At a robot's shoulder this part turns with the first drive and carries the second, whose axis crosses the first at right angles; two per robot come to 100 a year. From that crossing, the first drive's output faces it at x = -76 and the second's output faces down at z = -29, and each has a 54 mm rim to centre on, four M5 threads on a 25 mm square, a 3 mm dowel 13 mm from its axis and a hollow centre for leads. Round each rim the drive's case, 76 mm across, turns against this part; it lies 6 mm behind the output face, and its screw heads come within 3 mm of that face. An arm housing 84 mm across turns above z = -19, with a 78 mm tube that points away from the first drive in mid-swing and from 70 mm out hangs to z = -40; it must swing 100 degrees each way, four leads up to 2.6 mm thick have to get from one centre to the other with some slack, covers close the part above and below, and it sees 31 N m from the loaded arm and 70 N m at the drives' peak.

Two accurate faces at right angles, joined by a stiff neck, suit one milled piece of 6061. I paint it to match the arm.

Toward the body it is a disc 80 mm across, and under the arm a cup 84 mm across whose rim stays 0.6 mm below the turning housing. Both have a 54.02 mm recess, 2 mm deep, that centres on the output. The dowel holes are 3.1 mm and only set the angle.

The neck must stay below the cup's rim, so it is wide and flat: about 72 by 25 mm, and 69 by 20 mm where it meets the disc. There, as a segment of a circle, it has a modulus near 2,270 mm³, so even if the full 70 N m bent it the weak way, it would see 31 MPa before the cable hole is taken off.

The leads go through a 9 mm hole, slanted at 30 degrees, into a pocket under the cup's 5 mm plate, where they lie in a slack turn. A ring groove 13 mm deep lightens the disc, and each cover gets an M2.5 thread.

The part in CadQuery (millimetres):

```python
"""Shoulder yoke."""

import math
import cadquery as cq

PITCH = {2.5: 0.45}
CLEAR = {5: 5.5}
DOWEL_R = 13


class LARGE:
    pilot = 54
    square = 25
    screw = 5


PILOT_DEPTH, OUTPUT_PLATE, CABLE_HOLE = 2, 5, 12
DOWEL_HOLE = 3.1
SEAM_GAP = 0.6
LINK_WALL = 3
SINK = 10
YOKE_CAP = 10


class UPPER_ARM:
    cross = LARGE
    d = 84
    half = 63
    seam = -19


class SHOULDER_YOKE:
    link = UPPER_ARM
    d = 80
    reach = 78
    stub = 60
    dome = 47
    arm = 33
    slant = 30


YOKE_BLEND = 4.1
X = cq.Vector(1, 0, 0)
Z = cq.Vector(0, 0, 1)


def rod(d, start, way, length):
    return cq.Workplane(cq.Plane(start, normal=way)).circle(d / 2).extrude(length)


def pointed(d, start, way, depth):
    """A blind hole with a drill point."""
    tip = cq.Solid.makeCone(d / 2, 0, 0.3 * d, start + way * depth, way)
    return rod(d, start, way, depth).union(cq.Workplane(obj=tip))


def output_holes(c, plane, depth=OUTPUT_PLATE):
    """Screw, dowel and cable holes in the plate that lies on the output at `plane`."""
    return (
        cq.Workplane(plane)
        .rect(c.square, c.square, forConstruction=True)
        .vertices()
        .circle(CLEAR[c.screw] / 2)
        .extrude(-depth)
        .moveTo(DOWEL_R, 0)
        .circle(DOWEL_HOLE / 2)
        .extrude(-depth)
        .moveTo(0, 0)
        .circle(CABLE_HOLE / 2)
        .extrude(-depth)
    )


CABLE_WAY = 9
CABLE_WELL = 9


def counterbore(start, way, d, depth, lead=0.4):
    cone = cq.Solid.makeCone(d / 2 + lead, d / 2, lead, start, way)
    return rod(d, start, way, depth).union(cq.Workplane(obj=cone))


def yoke_screw_x(link):
    return link.d / 2 - 7


def yoke_levels(yoke):
    """Heights of the cup's rim, the output face, the underside of its plate and the cup's foot."""
    link = yoke.link
    return link.seam - SEAM_GAP, link.seam - SINK, link.seam - SINK - OUTPUT_PLATE, YOKE_CAP - link.half


def dome_screw_z(yoke):
    return yoke.d / 2 - 8


def yoke_outside(yoke):
    link, r = yoke.link, yoke.d / 2
    rim, _, _, foot = yoke_levels(yoke)
    waist = -(yoke.stub + link.d / 2) / 2 + 4
    sections = [
        cq.Workplane("YZ", origin=(x, 0, (low + high) / 2)).ellipse((high - low) / 2, half, 90).val()
        for x, half, low, high in (
            (-yoke.stub, r - 0.5, 0.5 - r, r - 0.5),
            (waist, yoke.arm + 3, (foot - r) / 2 + 2, r / 3),
            (-link.d / 8, yoke.arm, foot + 1.5, rim + 16),
        )
    ]

    def on_seam(e):
        p = e.positionAt(0.5)
        return abs(math.hypot(p.x, p.y) - link.d / 2) < 0.01 and e.geomType() not in ("LINE", "CIRCLE")

    return (
        cq.Workplane(obj=cq.Solid.makeLoft(sections))
        .union(rod(link.d, (0, 0, foot), Z, 1.5 * link.d))
        .edges()
        .filter(on_seam)
        .fillet(YOKE_BLEND)
        .cut(cq.Workplane("XY", origin=(0, 0, rim)).rect(4 * link.d, 4 * link.d).extrude(2 * link.d))
        .union(rod(yoke.d, (-yoke.stub, 0, 0), -X, yoke.reach - yoke.stub))
    )


def yoke_well(yoke):
    """The pocket under the cup's plate, with a boss for the cap's screw."""
    _, _, plate, foot = yoke_levels(yoke)
    wall, x, boss, corner = yoke.link.d / 2 - LINK_WALL, yoke_screw_x(yoke.link), 4, 4.2
    r = wall - corner
    angle = math.acos((r**2 + x**2 - (boss + corner) ** 2) / (2 * r * x))
    centre = cq.Vector(r * math.cos(angle), r * math.sin(angle), 0)
    a, b = centre.normalized() * wall, X * x + (centre - X * x).normalized() * boss
    middle = centre + ((a + b) * 0.5 - centre).normalized() * corner
    return (
        cq.Workplane("XY", origin=(0, 0, foot))
        .moveTo(a.x, a.y)
        .threePointArc((-wall, 0), (a.x, -a.y))
        .threePointArc((middle.x, -middle.y), (b.x, -b.y))
        .threePointArc((x - boss, 0), (b.x, b.y))
        .threePointArc((middle.x, middle.y), (a.x, a.y))
        .close()
        .extrude(plate - foot)
    )


def yoke_groove(yoke):
    """Lightens the stub: inner and outer diameter, depth."""
    return yoke.link.cross.pilot + 3.5, yoke.d - 2 * LINK_WALL, yoke.reach - yoke.stub - OUTPUT_PLATE


def stub_plate(yoke):
    return yoke.reach - yoke.stub - PILOT_DEPTH


def yoke_cable_way(yoke):
    """The slanted cable hole: where it leaves the cup's wall, its direction, and the well under the dome that it meets."""
    link = yoke.link
    _, _, plate, foot = yoke_levels(yoke)
    way = cq.Vector(-math.cos(math.radians(yoke.slant)), 0, math.sin(math.radians(yoke.slant)))
    mouth = cq.Vector(LINK_WALL - link.d / 2, 0, max(plate - 3.5, foot + 8.5))
    return mouth, way, -(yoke.stub + yoke.dome) / 2 - 0.5


yoke = SHOULDER_YOKE
link, c = yoke.link, yoke.link.cross

(rim, face, plate, foot), (inner, outer, deep) = yoke_levels(yoke), yoke_groove(yoke)
mouth, way, well = yoke_cable_way(yoke)
run = (well - mouth.x) / way.x
screw = cq.Vector(yoke_screw_x(link), 0, foot)

result = (
    yoke_outside(yoke)
    .cut(rod(link.d - 5.5, (0, 0, rim), -Z, rim - face - PILOT_DEPTH))
    .cut(yoke_well(yoke))
    .cut(cq.Workplane("YZ", origin=(-yoke.reach, 0, 0)).circle(outer / 2).circle(inner / 2).extrude(deep))
    .cut(counterbore(cq.Vector(0, 0, face + PILOT_DEPTH), -Z, c.pilot + 0.02, PILOT_DEPTH))
    .cut(counterbore(cq.Vector(-yoke.reach, 0, 0), X, c.pilot + 0.02, PILOT_DEPTH))
    .cut(output_holes(c, cq.Plane((0, 0, face), X, Z)))
    .cut(output_holes(c, cq.Plane((PILOT_DEPTH - yoke.reach, 0, 0), Z, -X), stub_plate(yoke)))
    .cut(rod(2.5, screw, Z, 6))
    .cut(rod(2.5 - PITCH[2.5], screw, Z, 6 + 3 * PITCH[2.5]))
    .cut(rod(2.5, (-yoke.stub, 0, dome_screw_z(yoke)), -X, OUTPUT_PLATE))
    .cut(pointed(CABLE_WELL, cq.Vector(well, 0, rim), -Z, rim - mouth.z - run * way.z + 2))
    .cut(pointed(CABLE_WAY, mouth - way * 9, way, run + 9))
)
```
